In a robot's wrist a hollow gear turns one drive through 90°, while a second, smaller gear runs inside it. Distances count back along its axis from the point where the two pitch cones meet.

- Mate: a mitre gear of module 4 with 27 teeth.
- Outer support: two bearings, 65 × 90 × 13 mm, starting at 64 and 134 mm; a 1 mm shim before the first sets the mesh.
- Inner gear: two bearings of 52 mm outside diameter, within 50 to 115 mm.
- Drive: a hollow shaft with a 46-tooth spline of module 1, at 144 to 176 mm. Its bore leads only to another oil bath. Behind it the shaft is 49 mm across and carries an O-ring at 195 mm.
- A lip seal runs round the outside at 153 to 163 mm.
- Peak torque 117 N·m, in gear oil, which must not escape rearward.
- No tooth grinding is available.
- Yearly quantity: 150.

Gear, sleeve and spline hub are one piece, since bearings inside and outside leave no room for a joint. The mate fixes 27 teeth of module 4. The teeth are about 19 mm wide.

Outside, a 65 mm seat runs from the shim's shoulder at 63 mm to a taper at 196.5 mm, and the gear ends at 202 mm. It carries both bearings, a circlip behind the second, and the lip seal. Inside, a 52 mm bore takes the small gear's bearings, then comes the spline, then a smooth 49.1 mm bore for the O-ring. Together the two seals close the oil in, but for the shaft's bore, which leads only to another oil bath.

Both seals are fitted over the rear end, where plain 0.5 mm chamfers at 45° could damage them: they would leave 64 mm outside, where the lip needs about 61 mm, and are too steep for the O-ring. So the outside tapers at 20° to 61 mm over its last 5.5 mm, and the bore opens at 15° to 50.7 mm over its last 3 mm, both with rounded edges.

Only 6.5 mm of wall is left between the 52 and 65 mm seats, but at 117 N·m its shear is under 4 MPa.

16MnCr5 is turned and broached, and the teeth are milled space by space. After case-hardening, barrel polishing smooths the flanks; then seats and seal tracks are ground, and last the edges of both lead-ins are polished round.

CAD program (build123d, mm):

```python
"""Bend mitre."""

import math
from collections import namedtuple
from build123d import *

LEAD = 0.5
PLAY = 0.04
SLIP = 0.1
JOURNAL, HOUSED = 0.01, 0.02  # a ball bearing has C3 clearance; its inner ring is tight (k5), and its outer ring slides in its bore (G7)
PITCH = {3: 0.5, 4: 0.7, 5: 0.8, 6: 1, 8: 1.25, 10: 1.5, 12: 1.75, 16: 2, 20: 2.5}
DRILL_POINT = {"tap": 140, "ream": 118}  # blind holes are reamed in a jig, after a twist drill
Gear = namedtuple("Gear", "module teeth")
LARGE_MITRE = Gear(4, 27)
BEND_SPLINE = Gear(1, 46)
BACKLASH, MITRE_BACKLASH = 0.1, 0.2
Circlip = namedtuple("Circlip", "seat t groove width free")  # DIN 471 on a shaft, DIN 472 in a bore; free: the diameter of its other edge
CIRCLIPS = {"Circlip": Circlip(65, 2.5, 62, 2.65, 74), "Circlip 40": Circlip(40, 1.75, 37.5, 1.85, 46), "Circlip 25": Circlip(25, 1.2, 23.9, 1.3, 30), "Circlip 37": Circlip(37, 1.5, 39, 1.6, 32)}
SHIM = 1  # a pack made up at fitting, between the gear's shoulder and its first bearing, to set the mesh
AXES = {"X": Vector(1, 0, 0), "Y": Vector(0, 1, 0), "Z": Vector(0, 0, 1)}


def sign(up):
    return 1 if up[0] == "+" else -1


def on(up, level, at=(0, 0), spin=0):
    """The place on a face, with z out of it."""
    k = "XYZ".index(up[1])
    point = [*at[:k], level, *at[k:]]
    return Plane(point, AXES["Y" if up[1] == "X" else "X"], AXES[up[1]] * sign(up)).location * Rot(0, 0, spin)


def pilot_hole(cut):
    """Diameter and full depth of the drill that goes before a tap or reamer."""
    if cut.kind == "tap":
        return round(cut.d - PITCH[cut.d] + 0.01, 1), cut.depth + (0 if cut.through else 2 * PITCH[cut.d])
    return cut.d - 0.3, cut.depth


def cutter(cut):
    """What a cut takes away at one place."""
    top, r = cut.stock + 0.2, cut.d / 2
    with BuildPart() as room:
        if cut.kind == "flat":
            w, h = (abs(b - a) for a, b in zip(*cut.at))
            with BuildSketch():
                if min(w, h) > cut.d + 0.01:
                    RectangleRounded(w, h, r)
                else:
                    SlotOverall(max(w, h), cut.d, rotation=90 * (h > w))
            extrude(amount=top)
        else:
            bottom = -cut.depth - 0.2 * cut.through
            side = [(r + cut.lead, top), (r + cut.lead, 0), (r, -cut.lead)] if cut.lead else [(r, top)]
            end = [(0, bottom)]
            if cut.kind in ("tap", "ream") and not cut.through:
                d, deep = pilot_hole(cut)
                point = d / 2 / math.tan(math.radians(DRILL_POINT[cut.kind] / 2))
                end = [(d / 2, bottom)] * (deep > cut.depth) + [(d / 2, -deep), (0, -deep - point)]
            with BuildSketch(Plane.XZ):
                Polygon((0, top), *side, (r, bottom), *end, align=None)
            revolve(axis=Axis.Z)
    return room.part


def machining(cuts):
    """All that the cuts take away."""
    rooms = []
    for cut in cuts.values():
        shape = cutter(cut)
        places = [[(a + b) / 2 for a, b in zip(*cut.at)]] if cut.kind == "flat" else cut.at
        rooms += [on(cut.up, cut.level, p) * shape for p in places]
    return rooms


# seal_leads: for seals that go on over the far end, outside and inside: the diameter at that end, and the length
Turned = namedtuple("Turned", "start outside inside grooves lead reliefs cone seal_leads", defaults=((), (), LEAD, (), 0, ()))
Teeth = namedtuple("Teeth", "gear start end")
Mitre = namedtuple("Mitre", "gear front back")  # measured from the cones' apex
LARGE_HEAD = Mitre(LARGE_MITRE, 40.5, 62)


def stepped(start, steps, out, lead=LEAD):
    """Points (radius, z) along a row of steps, with a lead-in on each edge that stands proud; out is -1 for a bore."""
    points, z = [], start
    for k, (d, end) in enumerate(steps):
        r = d / 2
        before, after = (d and (not 0 <= n < len(steps) or (d - steps[n][0]) * out > 2 * lead) for n in (k - 1, k + 1))
        points += [(r - out * lead, z), (r, z + lead)] if before else [(r, z)]
        points += [(r, end - lead), (r - out * lead, end)] if after else [(r, end)]
        z = end
    return points


def mitre_blank(head):
    r, lift = head.gear.module * head.gear.teeth / 2, head.gear.module * math.sqrt(0.5)
    return [(head.front * (r + lift) / (r - lift), head.front), (r + lift, r - lift), (2 * r - head.back, head.back)]


def profiles(size, head=None):
    outside = mitre_blank(head) + [(size.outside[0][0] / 2, head.back)] + stepped(head.back, size.outside, 1)[2:] if head else stepped(size.start, size.outside, 1, size.lead)
    if size.cone:
        d, end = size.outside[-1]
        outside[-2:] = [(d / 2, end - size.cone), (d / 2 - size.cone, end)]
    inside = stepped(size.start, size.inside or [(0, size.outside[-1][1])], -1, size.lead)
    for points, (d, length) in zip((outside, inside), size.seal_leads):
        r, end = points[-2][0], points[-1][1]
        points[-2:] = [(r, end - length), (d / 2, end)]
    return outside, inside


def half_tooth(module, teeth, backlash, r):
    """Half the angle that an involute tooth of 20 degrees takes at radius r."""
    pitch_r, angle = module * teeth / 2, math.radians(20)
    there = math.acos(min(1, pitch_r * math.cos(angle) / r))
    return (math.pi * module / 2 - backlash) / (2 * pitch_r) + math.tan(angle) - angle - math.tan(there) + there


def spur_gaps(teeth):
    m, count = teeth.gear
    r, step = m * count / 2, 2 * math.pi / count
    radii = [r - 1.25 * m, max(r - m, r * math.cos(math.radians(20))), r, r + m]
    edges, flanks = [], []
    for k in range(count):
        flanks += [[Vector(q, 0, teeth.start).rotate(Axis.Z, math.degrees(k * step + side * half_tooth(m, count, BACKLASH, q))) for q in radii] for side in (-1, 1)]
    for k, flank in enumerate(flanks):
        level = 0 if k % 2 else 3
        edges += [Edge.make_line(*flank[:2]), Edge.make_three_point_arc(*flank[1:]), Edge.make_line(flank[level], flanks[(k + 1) % len(flanks)][level])]
    return Solid.extrude(Face(Wire.make_circle(r + 2 * m, Plane.XY.offset(teeth.start)), [Wire(edges)]), (0, 0, teeth.end - teeth.start))


def mitre_gap(gear):
    """One side of the tooth space on +x, from its root outward, as points on the back cone."""
    m, r, c = gear.module, gear.module * gear.teeth / 2, math.sqrt(0.5)
    points = []
    for high in (-1.2, -0.6, -0.1, 0.45, 1.15):
        q = r / c + high * m
        turn = math.pi * c / gear.teeth - half_tooth(m, gear.teeth / c, MITRE_BACKLASH, q)
        lift = (q * math.cos(turn) - r / c) * c
        points.append(Vector(r + lift, q * math.sin(turn), r - lift))
    return points


def keyway_top(way):
    return way.bore / 2 + way.key.h - way.key.sunk + 0.2


def tip(gear):
    return gear.module * (gear.teeth + 2)


def spline_bore(gear):
    return gear.module * (gear.teeth - 1)


def spline_outline(gear):
    """The broach's section for a splined hub."""
    m, count = gear
    flank = [(r, half_tooth(m, count, BACKLASH - PLAY, r)) for r in (spline_bore(gear) / 2 - 0.1, m * (count + 0.5) / 2, tip(gear) / 2 + 0.1)]
    corners = [(r, 2 * math.pi * k / count + side * turn) for k in range(count) for side in (-1, 1) for r, turn in flank[::-side]]
    return [(r * math.cos(turn), r * math.sin(turn)) for r, turn in corners]


def turned(size, cuts=None, teeth=None, keyway=None, head=None, spline=None):
    outside, inside = profiles(size, head)
    with BuildPart() as piece:
        with BuildSketch(Plane.XZ):
            Polygon(*outside, *inside[::-1], align=None)
            for d, start, end in size.grooves:
                with Locations((d / 2, start)):
                    Rectangle(50, end - start, align=Align.MIN, mode=Mode.SUBTRACT)
            for d, start, end in size.reliefs:
                with Locations((0, start)):
                    Rectangle(d / 2, end - start, align=Align.MIN, mode=Mode.SUBTRACT)
        revolve(axis=Axis.Z)
        if spline:
            with BuildSketch(Plane.XY.offset(spline.start)):
                Polygon(*spline_outline(spline.gear), align=None)
            extrude(amount=spline.end - spline.start, mode=Mode.SUBTRACT)
        if keyway:
            with Locations((0, 0, keyway.start)):
                Box(keyway_top(keyway), keyway.key.w + PLAY, keyway.end - keyway.start, align=(Align.MIN, Align.CENTER, Align.MIN), mode=Mode.SUBTRACT)
        if cuts:
            add(machining(cuts), mode=Mode.SUBTRACT)
        if teeth:
            add(spur_gaps(teeth), mode=Mode.SUBTRACT)
        if head:
            side = mitre_gap(head.gear)
            gap = Solid.make_loft([Wire.make_polygon([p * k for p in side + [Vector(p.X, -p.Y, p.Z) for p in side[::-1]]]) for k in (0.55, 1.1)], ruled=True)
            with PolarLocations(0, head.gear.teeth, 180 / head.gear.teeth):
                add(gap, mode=Mode.SUBTRACT)
    return piece.part


def clip_groove(name, ring_face, side):
    """The groove for a circlip that lies against a bearing's ring, on that side of it."""
    clip = CIRCLIPS[name]
    return (clip.groove, *sorted((ring_face, ring_face + side * clip.width)))


BEND_SHAFT_D = 49
MITRE_CLIP = 147
LIP_LEAD, RING_LEAD = (61, 5.5), (50.7, 3)  # 20 degrees for the lip seal, 15 for the O-ring; their edges are polished round after grinding
BEND_MITRE = dict(size=Turned(LARGE_HEAD.front, [(72, 64 - SHIM), (65 + JOURNAL, 202)], [(66, 48), (52 + HOUSED, 115), (spline_bore(BEND_SPLINE), 185), (BEND_SHAFT_D + SLIP, 202)],
                              [clip_groove("Circlip", MITRE_CLIP, 1)], seal_leads=(LIP_LEAD, RING_LEAD)), head=LARGE_HEAD, spline=Teeth(BEND_SPLINE, 115, 185))

result = turned(**BEND_MITRE)
```
